The outlet of a fan is a round steel collar, 252 mm bore and 110 long. Inside it we want a square lattice that takes the swirl out of the jet. The lattice has six strips each way at 38 pitch, so they lie 19, 57 and 95 mm either side of the axis. You design the strip that lies at 19; it crosses six others, at those same distances from its middle. Crossing strips share their depth half and half, and their depth and thickness will follow yours. Leave at least 10 mm of the collar free on the propeller's side. The blades turn 8 mm outside that end, and nothing else keeps hands out of this outlet. Air speed is 9.5 m/s, and the strips should block as little of it as possible. Ends are joined to the collar's wall. Damp air; 320 strips a year.

Blocked area is the first concern, so the sheet is 0.61 mm stainless. Twelve such strips cover about 3 % of the opening. The lattice supports itself at every crossing, so thin sheet is stiff enough, and stainless needs no paint that would clog the slots.

Depth is 95 mm, two and a half times the cell's width, which gives the air a real length of wall to follow. It leaves 15 mm of the collar free.

The lattice does not keep hands from the propeller. Its cells are 37.4 mm square and the blades turn 118 mm behind the collar's mouth, where ISO 13857 asks for 200 mm: 82 mm too little. So the collar's designer is asked for a wire guard over the mouth, with gaps of at most 12 mm; such gaps need 100 mm at most. It lies flat on the strips, which end flush with the mouth, and may stand 4 mm proud at most, as the control box is only 6 mm in front of one collar. The fan must not run without it. As rings of 1.5 mm wire it covers about 11 % of the opening, which is the price of safe fingers.

The length comes from the circle: at 19.3 mm off the axis, the strip's outer face, half the chord is 124.5 mm. The strip is 248.4 long, 0.3 short at each end, so that it drops in: laser cutting can add 0.1 mm to the length, and a rolled and welded collar easily comes out 0.3 mm small in the bore. Together they take 0.2 at each end, so a strip only 0.05 short would be 0.15 too long there. Filler wire still bridges a gap of 0.3.

Six slots, 0.8 wide for 0.61 sheet, run from one edge to 0.2 mm past half depth, so crossing strips seat flush. All of it is one flat laser cut with no bends.

The part in build123d (millimetres):

```python
"""Long grille strip."""

import math
from build123d import *

FOIL = 0.61
FAN_R = 126
GRILLE_DEPTH = 95
GRILLE_PITCH = 38
GRILLE_SLOT = 0.8
GRILLE_LINES = [GRILLE_PITCH * (k - 2.5) for k in range(6)]
CUT = Mode.SUBTRACT
line = GRILLE_LINES[3]

half = math.sqrt(FAN_R**2 - (line + FOIL / 2) ** 2) - 0.3  # drops into a collar that is rolled a little small
with BuildPart() as strip:
    with BuildSketch():
        Rectangle(2 * half, GRILLE_DEPTH)
        with Locations(*[(x, -0.2) for x in GRILLE_LINES if abs(x) < half]):
            Rectangle(GRILLE_SLOT, GRILLE_DEPTH, align=(Align.CENTER, Align.MIN), mode=CUT)
    extrude(amount=FOIL / 2, both=True)

result = strip.part
```
